Every gripper of a 5 kg robot arm is bolted to this piece, which turns with the last reducer. Shops will change tools often. 1,000 a year.

Measured outward from the reducer's output face:
- reducer: 12 mm centring bore, eight M3 threads on a 47 mm circle, and a hole on that circle, midway between two threads, for a 3 mm dowel that must be tight in this piece;
- fixed lip seal 55 x 63 x 5, from 0 to 5 mm; the piece enters it from outside, in the lip's direction;
- tool face at 12 mm, to ISO 9409-1-31.5-4-M5: 40 mm boss, 20 mm recess, four M5 and a 5 mm dowel on a 31.5 mm circle.

Peak torque is 23 Nm. The zero position must be marked, to meet a notch in the fixed wrist; seen from the tool, that notch stands 90 degrees anticlockwise from the reducer's dowel hole. Oil mist is present.

Threads that are used at each tool change, and a collar that runs in a seal, call for steel. I turn the flange from C45 and blacken it. Boss, recess and seal track come from one chucking, so tool and seal run true together.

A collar of 55 mm, 6 mm thick, runs in the seal and carries the eight screws. Their heads are sunk 3 mm, beside the 40 mm boss. At the screw circle 23 Nm makes 23 / 0.0235 = 980 N, or 122 N a screw, which friction holds easily.

A spigot 3 mm high centres the piece in the reducer. The 3 mm dowel, pressed into a reamed hole, only sets the angle. The M5 threads run through the full 12 mm and so open behind the seal; liquid gasket between flange and reducer keeps the oil mist out there. The recess is 4 mm deep and leaves an 8 mm web. A shallow notch in the collar's edge marks zero.

The part in CadQuery (millimetres):

```python
"""Tool flange. The origin is the wrist's centre and outward is -z: the reducer's output face lies at z = -112, the tool face at z = -124."""

import cadquery as cq

FLANGE_DOWN = 124
PLAY = 0.02  # comes off a spigot's diameter: H7 on h6
LEAD_IN = 0.4
CLEAR = {3: 3.4}
R6_OUT = 21
R6_BORE = 12
R6_CIRCLE = 47
WRIST_DOWEL_D = 3
DOWEL_PRESS = 0.01
R6_SEAT = -91
J6_SEAL, COLLAR_END = (55, 63, 5), -118
FLANGE_BOSS, FLANGE_RECESS, FLANGE_CIRCLE, FLANGE_DOWEL = 40, (20, 4), 31.5, 5  # ISO 9409-1-31.5-4-M5
FLANGE_SEAT = R6_SEAT - R6_OUT
COLLAR = FLANGE_SEAT - COLLAR_END

tool_face = cq.Workplane("XY", origin=(0, 0, -FLANGE_DOWN))
collar_face = cq.Workplane("XY", origin=(0, 0, COLLAR_END))

boss = (
    tool_face.circle(FLANGE_BOSS / 2).extrude(COLLAR_END + FLANGE_DOWN)
    .cut(tool_face.circle(FLANGE_RECESS[0] / 2).extrude(FLANGE_RECESS[1]))
    .faces("<Z").edges().chamfer(LEAD_IN)
)
collar = collar_face.circle(J6_SEAL[0] / 2).extrude(COLLAR).edges("%CIRCLE").chamfer(LEAD_IN)
spigot = (
    cq.Workplane("XY", origin=(0, 0, FLANGE_SEAT))
    .circle((R6_BORE - PLAY) / 2).extrude(3)
    .faces(">Z").edges().chamfer(LEAD_IN)
)
flange = collar.union(boss).union(spigot)

# J6 flange mark: a slot in the collar, out over the edge
wide, deep, long = 3, 0.8, 8
mark = collar_face.center(0, 3 - J6_SEAL[0] / 2 - long / 2).slot2D(long + wide, wide, 90).extrude(deep)
flange = flange.cut(mark)

# fixing screws, counterbored
bolts = collar_face.polarArray(R6_CIRCLE / 2, 22.5, 360, 8)
flange = flange.cut(bolts.circle(CLEAR[3] / 2).extrude(COLLAR)).cut(bolts.circle(6 / 2).extrude(3))

# J6 dowel
flange = flange.cut(
    collar_face.center(R6_CIRCLE / 2, 0).circle((WRIST_DOWEL_D - DOWEL_PRESS) / 2).extrude(COLLAR)
)

# tool screws
flange = flange.cut(
    tool_face.polarArray(FLANGE_CIRCLE / 2, 45, 360, 4).circle(5 / 2).extrude(FLANGE_SEAT + FLANGE_DOWN)
)

# tool dowel: reamed 6 deep, drilled 1 deeper
core = FLANGE_DOWEL - 0.2
tool_dowel = (
    cq.Workplane("XZ", origin=(0, FLANGE_CIRCLE / 2, -FLANGE_DOWN))
    .polyline([(0, 0), (FLANGE_DOWEL / 2, 0), (FLANGE_DOWEL / 2, 6), (core / 2, 6), (core / 2, 7), (0, 7 + 0.3 * core)])
    .close()
    .revolve(360, (0, 0, 0), (0, 1, 0))
)
flange = flange.cut(tool_dowel)

result = flange
```
